- Gives a firm thread inside an aluminium box tube, so that a sample rail can be bolted to the tube and moved many times.
- Datum: the inside of the tube's near wall. That wall is 3 mm thick and has a 6.6 mm hole for the screw.
- The far wall has a 12.5 mm hole in line with it; its outer face is 37 mm from the datum. The insert goes in from there and may stand out by 2 mm.
- An M6 screw enters from the near side and reaches 9 mm past the datum.
- Load: 245 N across the screw, besides its clamping force.
- Dry room; the screw is undone whenever the sample width changes.
- Needed: 24 a year.

A thread in a 3 mm aluminium wall would wear out with repeated changes, so the thread goes into stainless 303 bar. A 12 mm round passes the 12.5 mm hole and leaves a quarter of a millimetre all round for adhesive.

The insert is 38 mm long. It butts against the near wall and still fills the hole in the far one, standing 1 mm proud, so both walls hold it square. The screw pulls it against the near wall, not out of the glue. At 6 kN of clamping, the 79 mm² of contact round the screw hole bears 76 MPa.

The M6 thread is 15 mm deep and blind, so the 9 mm of screw never bottoms. Sawing to length, then drilling and tapping one end, is nearly all the work.

CAD program (build123d, mm):

```python
"""Rail insert."""

import math
from collections import namedtuple
from build123d import *

PITCH = {3: 0.5, 4: 0.7, 5: 0.8, 6: 1, 8: 1.25, 10: 1.5, 12: 1.75, 16: 2}
INSERT_D, INSERT_L, INSERT_THREAD = 12, 38, 15
Bore = namedtuple("Bore", "at along d depth kind blind sink pitch", defaults=("plain", False, 0, 0))  # kind: plain, tap or ream
UP = (0, 0, 1)
ON_BASE = (Align.CENTER, Align.CENTER, Align.MIN)


def tan(a):
    return math.tan(math.radians(a))


def facing(at, z, x=None):
    return Location(Plane(at, x_dir=x, z_dir=z))


def core_size(hole):
    """The drill for a tapped hole."""
    return round(hole.d - (hole.pitch or PITCH[hole.d]) + 0.001, 1)


def core_depth(hole):
    """How far the full diameter of a blind tapped hole's drill goes."""
    return hole.depth + 3 * PITCH[hole.d]


def drill(holes):
    """Cuts the holes into the part being built; a blind one ends in the drill's point."""
    for hole in holes:
        rim = [(0, 0), (hole.sink / 2, 0), (hole.d / 2, (hole.sink - hole.d) / 2)] if hole.sink else [(0, 0), (hole.d / 2, 0)]
        rim.append((hole.d / 2, hole.depth))
        if hole.blind and hole.kind == "tap":
            rim += [(core_size(hole) / 2, hole.depth), (core_size(hole) / 2, core_depth(hole))]
        elif hole.blind and hole.kind == "ream":
            rim += [(hole.d / 2 - 0.1, hole.depth), (hole.d / 2 - 0.1, hole.depth + 1)]
        rim.append((0, rim[-1][1] + hole.blind * rim[-1][0] / tan(59)))
        add(facing(hole.at, hole.along) * Solid.revolve(half_section(rim), 360, Axis.Z), mode=Mode.SUBTRACT)


def half_section(points):
    """The face that a turned piece is revolved from: (radius, z) points."""
    return Face(Wire.make_polygon([(r, 0, z) for r, z in points]))


INSERT_HOLES = [Bore((0, 0, 0), UP, 6, INSERT_THREAD, "tap", True)]

with BuildPart() as insert:
    Cylinder(INSERT_D / 2, INSERT_L, align=ON_BASE)
    drill(INSERT_HOLES)

result = insert.part
```
